The right shin of a walking robot is a box split at the leg's middle plane. It holds a battery pack. You have the inner half. Datum: knee axis and middle plane; "in" means inward from that plane.

- Knee pin 3 mm, between thigh cheeks 6.0 in; a lever's hub fills the space to 4.05 in.
- Knee rod: a 2.6 mm cross bar, 15 ahead and 15.5 below, its plain end from 4.3 to 6.2 in, with a 0.3 mm chamfer. It brings up to 280 N, shared by both halves.
- Pack: 21.4 × 30.8 × 10.8 mm, centred 4.4 ahead and 37.2 below, loaded from the outer half. Its plug stands upright behind it, from 6.9 to 11.4 behind the knee, 27 to 39 below and up to 3.5 in.
- Ankle pin 3 mm, 86 below, between plates 4.4 in.
- Heel spring: 6 mm across, 8 N, pushing up 11.5 behind the ankle and 6.4 above it.
- Cable loom: tied behind the shin at 22 and 55.5 below. The ties must clear the shin link, which runs 20 behind the knee and ankle pins and there reaches 0.2 in.
- Glued trim: 2.4 mm pegs 1.8 ahead, 34.4 and 46.4 below; 2 mm pegs 1.8 ahead and 69.4 below, and 9.8 and 26 from the knee, 27° forward of straight down.
- Knee armour: on a seat 20 ahead, 26.2 to 31.2 below and up to 3.3 in, with a 2 mm hole in the middle plane, 28.7 below.

5,000 a year.

A box with many small seats is a job for moulding. ABS takes tapping screws and glue. The half is 7.3 mm deep with 1.6 mm walls, so its floor clears the pack by 0.3 mm. The front wall is thicker, up to 3.1 mm and 4.6 mm at the armour's seat, and may show a sink mark. The spring's bracket and the stem's end round the pin are over 3 mm thick, and may sink too. Two end stops leave the pack 0.8 mm of length.

At the knee a cheek from 4.2 to 5.8 mm fits between the lever's hub and the thigh. At the ankle a narrow stem, 4.3 mm deep, fits between the plates. Both pins run in moulded 3.1 mm bores.

The rod's cross bar turns in a blind hole with a boss round it. Without the bar's chamfer 1.4 mm of it bears. Half of 280 N on 2.6 × 1.4 mm is 38 MPa, nine tenths of what ABS bears.

A sloped bracket behind the stem seats the spring, with half a peg to centre it. On the back wall two square bars of 2.8 mm, each behind a slot, take the cable ties. Two bosses with spigots locate the outer half and take its screws. The trim's pegs have plain holes. The armour's seat stands in a recess in the front wall, which takes a slide in the mould.

CAD program (CadQuery, mm):

```python
"""Right inner shin. X runs backward and Y up from the knee axis, Z inward from the middle plane."""

import math

import cadquery as cq

WALL = 1.6
DRAFT = 1.0
FINE_DRAFT = 0.6  # posts, seats and bores
CORNER_R = WALL / 2  # inside corners
PILOT_D = 1.6  # for a 2 mm tapping screw
BOSS_D = 4.4
SPIGOT = (3.5, 1.2)  # round a screw, it locates one moulding on the next: diameter and height
PIN_RUN = 3.1
ANCHOR = (2.8, 6)  # a square bar: side and length
ANCHOR_SLOT = (1.1, 2.2)
SHIN_ANCHORS = (-22, -55.5)
SHIN_ANCHOR_IN = 2.2  # from the seam, so that the ties clear the shin link
SHIN = 86
KNEE_LUG = (-15, -15.5)
HEEL_SPRING_AT = (11.5, -7.6, 6.4)  # behind the ankle, and its seats on bracket and shin
CROSS_BAR = (2.6, 6.2)
SHIN_HALF = 7.3
SHIN_CHEEK = (4.2, 5.8)
SHIN_NECK = 4.3
SHIN_TOP = -18.3
SHIN_BACK = 13.4
SHIN_FRONT = ((-17.5, SHIN_TOP), (-18.5, -23.3), (-18.5, -45), (-17.2, -46), (-17.2, -53), (-12, -59))
SHIN_RECESS = (-17.2, -35.2, -23.6, 5.7)  # round the seat: floor, bottom, top and half width
SHIN_STEM = ((-8.5, -58), (-4.4, -SHIN), (4.4, -SHIN), (7.4, -75), (7.4, -58))
SHIN_STEM_ROOM = ((-6, -59.4), (-3.4, -81), (4, -81), (5.8, -75), (5.8, -59.4))
SHIN_EAR = ((-18.3, SHIN_TOP - 1), (-18.3, -12.2), (7, -12.2), (7.7, SHIN_TOP - 1))
SHIN_EAR_R = 2  # its upper corners
SHIN_KNUCKLE = ((-4.4, 0), (-7.6, -10), (-7.6, -18), (6.4, -18), (6.4, -12), (4.4, 0))
KNUCKLE_D = 9
SHIN_SEAT = (-20, -31.2, -26.2, 3.3)  # for the knee armour: face, bottom, top and half width
SHIN_FIN = (-17, -15.6, -42, -24, 11)
SHIN_RIDGES = (-48.4, -51)
ANKLE_D = 9.6
SHIN_SCREWS = ((3, -16.4), (3.4, -65))
PACK = (21.4, 30.8, 10.8)  # two 2/3 AAA cells with their tabs, fuse and sleeve
PACK_PLAY = 0.4  # at each end
PACK_AT = (-4.4, -37.2)
HATCH_Y = -1.8
HATCH = (13.6, -21.5, -55.7, 2.7)  # half width, top, bottom and corners of the outer half's opening for the pack and its plug
COVER_AT = (HATCH_Y, -34.4)
COVER_PEG = (2.4, 12)  # diameter, pitch
SIDE_ROD_AT = (HATCH_Y, -69.4)
SIDE_EYE = (4.6, 8.5)
SIDE_ROD = (2, 13.2)  # trim: diameter, also of its peg, and length
SIDE_ROD_PEG = 2.6
KNEE_TRIM = (26, 27)  # the lower trim peg at the knee: its distance from the knee axis, and degrees forward of straight down
KNEE_BARREL = (4.2, 6.1, 16, 9.8)  # diameter; from the knee, its two ends and its peg


def polar(radius, angle):
    return (radius * math.cos(math.radians(angle)), radius * math.sin(math.radians(angle)))


KNEE_TRIM_AT = polar(KNEE_TRIM[0], -90 - KNEE_TRIM[1])


def prism(points, start, end, taper=DRAFT):
    """Extrudes a polygon upward from start to end, narrowing by the taper."""
    return cq.Workplane("XY", origin=(0, 0, start)).polyline(points).close().extrude(end - start, taper=taper)


def block(x0, x1, y0, y1, z0, z1):
    return cq.Workplane("XY").box(x1 - x0, y1 - y0, z1 - z0, centered=False).translate((x0, y0, z0))


def discs(d, start, end, *places):
    return cq.Workplane("XY", origin=(0, 0, start)).pushPoints(places).circle(d / 2).extrude(end - start)


def cone(d, start, end, at, taper):
    """Round, d across at the start, narrowing by the taper."""
    height = abs(end - start)
    narrow = d / 2 - height * math.tan(math.radians(taper))
    return cq.Solid.makeCone(d / 2, narrow, height, cq.Vector(at[0], at[1], start), cq.Vector(0, 0, end - start))


def rounded_room(points, depth):
    """With a fillet in every inside corner."""
    plan = cq.Sketch().polygon([*points, points[0]]).vertices().fillet(1.5 * CORNER_R)
    room = cq.Workplane("XY").placeSketch(plan).extrude(depth, taper=DRAFT)
    return room.faces(">Z").edges().fillet(CORNER_R)


def end_stop(y0, y1, root, tip, taper):
    """Holds an end of the pack; it stands on the floor and narrows toward the seam."""
    return cq.Workplane("back", origin=(-4.5, (y0 + y1) / 2, root)).rect(9, y1 - y0).extrude(root - tip, taper=taper)


def lead_in(d, mouth, inward, at, size=0.3):
    """Chamfers the mouth of a bore that runs toward inward (1 or -1)."""
    return cone(d + 2 * size, mouth, mouth + inward * (size + 0.1), at, 45)


def anchor(body, face, y, start):
    """A bar behind a slot for a cable tie, on a face that looks back."""
    (bar, long), (gap, wide) = ANCHOR, ANCHOR_SLOT
    loop = block(face - 1.5, face + gap + bar, y - long / 2, y + long / 2, start, start + bar).edges("|Z").fillet(0.5)
    return body.union(loop).cut(block(face, face + gap, y - wide / 2, y + wide / 2, start, start + bar))


def side_rod_seat(body, at, root):
    body = body.union(cone(BOSS_D, root, SIDE_EYE[1], at, FINE_DRAFT))
    return body.cut(discs(SIDE_ROD[0] + 0.1, SIDE_EYE[1] - SIDE_ROD_PEG - 0.3, SIDE_EYE[1], at))


knee, ankle = (0, 0), (0, -SHIN)
floor = SHIN_HALF - WALL
cheek_in, cheek_out = SHIN_CHEEK
bottom, front = SHIN_FRONT[-1][1], HATCH_Y - HATCH[0]
recess, low, high, recess_half = SHIN_RECESS
face, seat_low, seat_high, seat_half = SHIN_SEAT
spring_y, _, spring_z = HEEL_SPRING_AT
spring_seat = spring_z - SHIN

# stem and ankle
half = prism(SHIN_STEM, 0, SHIN_NECK).union(cone(ANKLE_D, 0, SHIN_NECK, ankle, DRAFT))
half = half.union(
    prism(
        [(4, spring_seat), (spring_y + 3.3, spring_seat), (spring_y + 3.3, spring_seat + 1.6), (4, spring_seat + 6)],
        0,
        3.2,
    )
)  # seats the heel spring
half = half.union(
    cq.Workplane("XZ", origin=(spring_y, spring_seat + 0.5, 0))
    .moveTo(1.2, 0)
    .threePointArc((0, 1.2), (-1.2, 0))
    .close()
    .extrude(2.9)
)
half = half.cut(rounded_room(SHIN_STEM_ROOM, SHIN_NECK - WALL))

# body, in two convex parts that meet at the hollow corner of its front
upper = prism([*SHIN_FRONT[:3], (-0.3, bottom), (SHIN_BACK, bottom), (SHIN_BACK, SHIN_TOP)], 0, SHIN_HALF)
lower = prism([(SHIN_FRONT[3][0], -40), *SHIN_FRONT[4:], (5, bottom), (5, -40)], 0, SHIN_HALF)
half = half.union(upper.union(lower))
half = half.cut(prism([(-20, SHIN_TOP - 0.25), (20, SHIN_TOP - 0.25), (20, 0), (-20, 0)], 0, floor))

# knee
half = half.union(prism(SHIN_EAR, floor, SHIN_HALF, 0).edges("|Z and >Y").fillet(SHIN_EAR_R))
half = half.union(discs(KNUCKLE_D, cheek_in, cheek_out, knee).union(prism(SHIN_KNUCKLE, cheek_in, cheek_out, 0)))
half = half.union(discs(5.4, SHIN_NECK + 0.2, floor, KNEE_LUG))

# seat for the knee armour, fin and ridges
half = half.cut(block(face, recess, low, high, -1, recess_half))
half = half.union(block(face, recess, seat_low, seat_high, 0, seat_half))
x0, x1, y0, y1, fin_top = SHIN_FIN
half = half.union(prism([(x0, y0), (x1, y0), (x1, y1), (x0, y1)], SHIN_HALF, fin_top))
for y in SHIN_RIDGES:
    x = SHIN_FRONT[3][0]
    half = half.union(prism([(x - 0.6, y - 0.6), (x + 0.5, y - 0.6), (x + 0.5, y + 0.6), (x - 0.6, y + 0.6)], 0, SHIN_HALF))

# room for the pack
room = (
    (front, SHIN_TOP - WALL),
    (front, HATCH[2] + HATCH[3] - 0.1),
    (-11, bottom + WALL),
    (SHIN_BACK - WALL, bottom + WALL),
    (SHIN_BACK - WALL, SHIN_TOP - WALL),
)
half = half.cut(rounded_room(room, floor))
half = half.union(end_stop(HATCH[1] + 0.1, HATCH[1] + 2, floor, floor - 3, DRAFT))

# screw bosses, d across at the tip
for at, root in zip(SHIN_SCREWS, (floor, SHIN_NECK - 1)):
    half = half.union(cone(BOSS_D, 0, root, at, -FINE_DRAFT))
half = side_rod_seat(half, SIDE_ROD_AT, SHIN_NECK - 1)

# bores
half = half.cut(discs(PIN_RUN, 0, SHIN_HALF, knee, ankle))
half = half.cut(lead_in(PIN_RUN, cheek_in, 1, knee))
half = half.cut(lead_in(PIN_RUN, SHIN_NECK, -1, ankle))
half = half.cut(discs(CROSS_BAR[0] + 0.1, 0, CROSS_BAR[1] + 0.2, KNEE_LUG))
half = half.cut(
    cq.Workplane("YZ", origin=(face, (seat_low + seat_high) / 2, 0)).circle(1).extrude(recess - face)
)

# what only the inner half has
end = PACK_AT[1] - PACK[1] / 2 - PACK_PLAY
half = half.union(end_stop(end - 1.2, end, floor, 1, FINE_DRAFT))
for y in SHIN_ANCHORS:
    half = anchor(half, SHIN_BACK, y, SHIN_ANCHOR_IN)
half = half.union(discs(SPIGOT[0], -SPIGOT[1], 0, *SHIN_SCREWS))
for at in SHIN_SCREWS:
    half = half.cut(cone(PILOT_D - 0.1, SHIN_HALF, -SPIGOT[1], at, -FINE_DRAFT))
half = half.cut(discs(COVER_PEG[0] + 0.1, floor, SHIN_HALF, COVER_AT, (COVER_AT[0], COVER_AT[1] - COVER_PEG[1])))
half = side_rod_seat(half, KNEE_TRIM_AT, SHIN_HALF)
half = half.cut(discs(SIDE_ROD[0] + 0.1, cheek_in, cheek_out, polar(KNEE_BARREL[3], -90 - KNEE_TRIM[1])))

result = half
```
